Between two cross members of a cart's frame, the 10 mm deck needs support along the track. Two supports flank the battery hatch; two more stand in the matching bay at the other end. One design should serve all four places, 240 a year.

The cross members are 160 x 63 x 8 channels. Their flat backs face each other 610 apart, tops level with the deck's underside. Beside the hatch, the face toward the opening must be flat and upright, because a 20 x 10 bar that carries the hatch's edge is welded to it.

The worst load is a stiff-based 5 t load, 300 x 300 at its smallest, that stands wholly in the bay over one support: 49.1 kN spread over 300 mm, anywhere along it.

I saw this from the same 160 x 63 x 8 channel as its neighbours, in S235, so the saw needs no further stock size. It is 610 long, square at both ends, and welds straight to the two flat backs. Equal height puts its top flange level with theirs, under the deck.

The channel's back gives the flat upright face for the hatch's bar, and its flanges point away from the opening.

Strength is ample. With the load in the middle each end takes 24.5 kN, and the largest moment is 24.5 × (305 − 75) = 5,640 kN mm, or 5.64 kN m. With a section modulus of 97,700 mm³ that is 58 MPa, a quarter of the steel's yield. With the load hard against one end, that end takes 49.1 × 460/610 = 37.0 kN. Shear in the web is then 37,000 / (144 × 8) = 32 MPa.

A smaller section would carry the load, but it would add a stock size. There are no holes and no left or right hand, so one cut length fits all four places.

CAD program (CadQuery, mm):

```python
"""Hatch bearer, drawn lying on its back: X runs along its length, and Y is upright in the cart."""

import cadquery as cq

CHANNEL_H, CHANNEL_W, CHANNEL_T = 160, 63, 8  # channel 160 with even flanges
CROSS_YS = (275, 885, 1495)  # backs of the cross members, to either side of the middle
TRAY_W = CROSS_YS[1] - CROSS_YS[0]
width = CHANNEL_H
height = CHANNEL_W
wall = CHANNEL_T
length = TRAY_W

result = (
    cq.Workplane("YZ")
    .polyline([
        (-width / 2, 0),
        (width / 2, 0),
        (width / 2, height),
        (width / 2 - wall, height),
        (width / 2 - wall, wall),
        (-width / 2 + wall, wall),
        (-width / 2 + wall, height),
        (-width / 2, height),
    ])
    .close()
    .extrude(length / 2, both=True)
)
```
